- Joins a brush motor, the tube that holds its drive shaft, and the two side plates of a crawler's brush head.
- Datum: the motor's axis on its front face; z forward, y up.
- Motor: 52 mm across, centring boss 32 mm × 3, four M4 threads 10 deep on a 43 mm circle at 45 degrees.
- Shaft tube in front: 52 mm flange 7 thick, spigot 32 mm × 3, same hole pattern. M4 × 35 screws run from it into the motor.
- Side plates: inner faces 53 mm apart. M5 screws at y 0 and 27 and 3 mm pins at y 13.5 and 40, all at z 10; the screws reach in 7 mm, the pins 5.
- A coupling on the motor shaft, 20 mm across, has a set screw at z 11 that must be reached from below.
- Two lamps, M10 × 1, look forward at x ±14, y 38.
- Brush torque 2.8 N m at peak. Washed; 400 a year.

The M4 × 35 screws set the thickness. With 7 mm in the flange and 8 mm in the motor's threads, 20 mm is left for the mount. They clamp all three parts at once, so the mount has only clearance holes for them. One 32 mm bore right through centres both motor and tube, so their axes agree without adjustment.

The block is 53 mm wide to fit between the plates, with 10.5 mm of wall beside the bore for the side screws. It runs from y -26.5 to 47, to carry the lamps above the motor. The pins fix its angle, and their holes are only 5.5 mm deep, because the motor screws and lamp threads lie just behind.

A threaded M6 hole from below meets the coupling's set screw. A key goes through it, and a plug closes it afterwards.

It is milled from 6061 on both faces, with the cross holes drilled in a jig, and powder coated. The bore, the threads, the pin holes and the 52 mm seats of motor and tube are masked: a coat of 0.08 mm would narrow the bore by 0.16 mm, and boss and spigot would not enter.

The model, in build123d:

```python
"""Motor mount. The motor bears on z = 0, the shaft tube on the other face; y is up."""

import math
from build123d import *

LEFT, RIGHT = SIDES = (-1, 1)
LEAD = 0.5  # lead-in chamfer of bores, spigots and shaft ends
PITCH = {3: 0.5, 4: 0.7, 5: 0.8, 6: 1}  # ISO 261
CLEAR = {3: 3.4, 4: 4.5, 5: 5.5, 6: 6.6}  # ISO 273
LAMP_D = 10
ARM_W = 64
ARM_T = 2
ARM_INSIDE = ARM_W - 2 * ARM_T
HEAD_PLATE_T = 3
HEAD_PLAY = 1
HEAD_W = ARM_INSIDE - HEAD_PLAY
TIE_L = HEAD_W - 2 * HEAD_PLATE_T
MOTOR_X = 383
MOTOR_PCD = 43
MOTOR_BOSS_D = 32
MOUNT_T, MOUNT_TOP, MOUNT_R, MOUNT_SCREW_ZS, MOUNT_TAP, HEAD_LAMP_Y, HEAD_LAMP_Z = 20, 47, 4, (0, 27), 9, 14, 38
MOUNT_PIN_ZS = (13.5, 40)
MOUNT_PIN_D = 3
MOUNT_PIN_HOLE = 5.5
SET_ACCESS_D = 6
PINION_SET_X = 394
BASE = (Align.CENTER, Align.CENTER, Align.MIN)


def half_section(*corners):
    """The sketch to revolve about z: corners (diameter, z), or (diameter, z, chamfer)."""
    points, spots = [], [Vector(c[0] / 2, c[1]) for c in corners]
    for k, (corner, spot) in enumerate(zip(corners, spots)):
        neighbours = (spots[k - 1], spots[(k + 1) % len(spots)])
        points += [spot + (other - spot).normalized() * corner[2] for other in neighbours] if len(corner) > 2 else [spot]
    return Plane.XZ * Face(Wire.make_polygon(points))


def outline(*corners):
    """A flat outline: corners (x, y), or (x, y, radius)."""
    face = Face(Wire.make_polygon([c[:2] for c in corners]))
    for x, y, radius in (c for c in corners if len(c) > 2):
        face = face.fillet_2d(radius, [face.vertices().sort_by_distance((x, y, 0))[0]])
    return face if face.normal_at().Z > 0 else -face


def drilled(d, depth):
    """A blind hole down -z, with the drill's point."""
    return Solid.revolve(half_section((0, 0), (d, 0), (d, -depth), (0, -depth - 0.3 * d)), 360, Axis.Z)


def tapped(d, depth, spare=3):
    """A blind thread down -z, and its core hole some spare pitches deeper."""
    core, deep = d - PITCH[d], depth + spare * PITCH[d]
    return Solid.revolve(half_section((0, 0), (d, 0), (d, -depth), (core, -depth), (core, -deep), (0, -deep - 0.3 * core)), 360, Axis.Z)


def bore(d, depth, through=False):
    """A flat-bottomed seat down -z with its lead-in, at both ends if it runs through."""
    floor = [(d, LEAD - depth), (d + 2 * LEAD, -depth)] if through else [(d, -depth)]
    return Solid.revolve(half_section((0, 0), (d + 2 * LEAD, 0), (d, -LEAD), *floor, (0, -depth)), 360, Axis.Z)


def facing(x, y, z, way):
    """A place whose z axis points that way."""
    return Pos(x, y, z) * {"+x": Rot(0, 90, 0), "-x": Rot(0, -90, 0), "+y": Rot(-90, 0, 0), "-y": Rot(90, 0, 0), "+z": Rot(0, 0, 0), "-z": Rot(180, 0, 0)}[way]


def ring_of(diameter, count, start=0):
    return [(diameter / 2 * math.cos(a), diameter / 2 * math.sin(a)) for a in (math.radians(start + 360 * k / count) for k in range(count))]


MOTOR_HOLES = ring_of(MOTOR_PCD, 4, 45)


def mount_outline():
    half = TIE_L / 2
    return outline((-half, -half, MOUNT_R), (half, -half, MOUNT_R), (half, MOUNT_TOP, MOUNT_R), (-half, MOUNT_TOP, MOUNT_R))


with BuildPart() as mount:
    extrude(mount_outline(), MOUNT_T)
    with Locations((0, 0, MOUNT_T)):
        add(bore(MOTOR_BOSS_D, MOUNT_T, through=True), mode=Mode.SUBTRACT)
    with Locations(*MOTOR_HOLES):
        Hole(CLEAR[4] / 2)
    with Locations(*[(s * HEAD_LAMP_Y, HEAD_LAMP_Z) for s in SIDES]):
        Hole(LAMP_D / 2)  # M10 x 1
    with Locations(facing(0, MOUNT_SCREW_ZS[0], MOUNT_T / 2, "+x")):
        Hole(2.5)  # M5, through to the bore
    with Locations(*[facing(s * TIE_L / 2, MOUNT_SCREW_ZS[1], MOUNT_T / 2, way) for s, way in zip(SIDES, ("-x", "+x"))]):
        add(tapped(5, MOUNT_TAP), mode=Mode.SUBTRACT)
    with Locations(*[facing(s * TIE_L / 2, z, MOUNT_T / 2, way) for s, way in zip(SIDES, ("-x", "+x")) for z in MOUNT_PIN_ZS]):
        add(drilled(MOUNT_PIN_D, MOUNT_PIN_HOLE), mode=Mode.SUBTRACT)
    with Locations(facing(0, 0, PINION_SET_X - MOTOR_X, "-y")):
        Cylinder(SET_ACCESS_D / 2, TIE_L, align=BASE, mode=Mode.SUBTRACT)  # M6, for the set screw's key and then a plug

result = mount.part
```
